- Where: the rear of a robot vacuum's dust container. The flap stays shut while cleaning, and a dock's suction swings it 70° outward to empty the container.
- Datum: the hinge pin's axis; heights down from it, depths inward.
- Pin: 2 mm steel, level.
- Port: 48 mm wide, from 6.5 to 21.5 mm down, in a flat seat 3.1 mm inward.
- Recess: 60.6 mm wide at the top and 60 at its sill, 25.5 mm down.
- Seal: a soft ring 3 mm high with a flared lip, glued to the flap round the port. It needs about 0.4 mm of squeeze.
- Spring: a coil about 11 mm long round the middle of the pin. Its leg presses on the outer face, with 15 N mm shut and 36 open.
- Suction: 4.2 kPa inward, 20 kPa outward.
- Dusty air; 150,000 a year.

The seal sets the depth. With the seat 3.1 mm inward, the flap's inner face must lie 0.5 mm inward of the pin. That leaves 2.6 mm for a 3 mm seal, hence 0.4 mm of squeeze.

The plate is 2 mm thick, 59.4 mm wide and reaches 25 mm down. It clears the recess by at least 0.3 mm on each side and the sill by 0.5 mm, so it swings free.

Along the top runs a 5 mm barrel with a 2.15 mm bore, loose enough to swing on a 2 mm pin. A 12 mm gap in its middle takes the spring's coil. The two long bearings on either side keep the flap square to its seat.

I injection mould it in ABS, which is stiff enough and takes glue well. Two slides form the bore, one from each end, and both stop at the gap.

The part in FreeCAD (millimetres):

```python
"""Flap. Measured from its pin: y up, z outward."""

import FreeCAD as App
import Part
from FreeCAD import Vector

WALL = 2.0
PIN_D = 2.0
PORT_HALF, PORT_SILL_Z = 30.0, 23.0
FLAP_PIN_Z = 48.5


def bar(d, x0, x1):
    return Part.makeCylinder(d / 2, x1 - x0, Vector(x0, 0, 0), ALONG_X)


ALONG_X = Vector(1, 0, 0)
FLAP_DROP = FLAP_PIN_Z - PORT_SILL_Z - 0.5
FLAP_FACE = 1.5

half = PORT_HALF - 0.3
plate = Part.makeBox(2 * half, FLAP_DROP, WALL, Vector(-half, -FLAP_DROP, FLAP_FACE - WALL))
corners = [e for e in plate.Edges if e.BoundBox.ZLength > WALL / 2]
plate = plate.makeFillet(1, corners)

flap = plate.fuse(bar(5, -half, half)).removeSplitter()
flap = flap.cut(Part.makeBox(12, 6, 6, Vector(-6, -3, -3)))
flap = flap.cut(bar(PIN_D + 0.15, -half, half))

result = flap.removeSplitter()
Part.show(result)
```
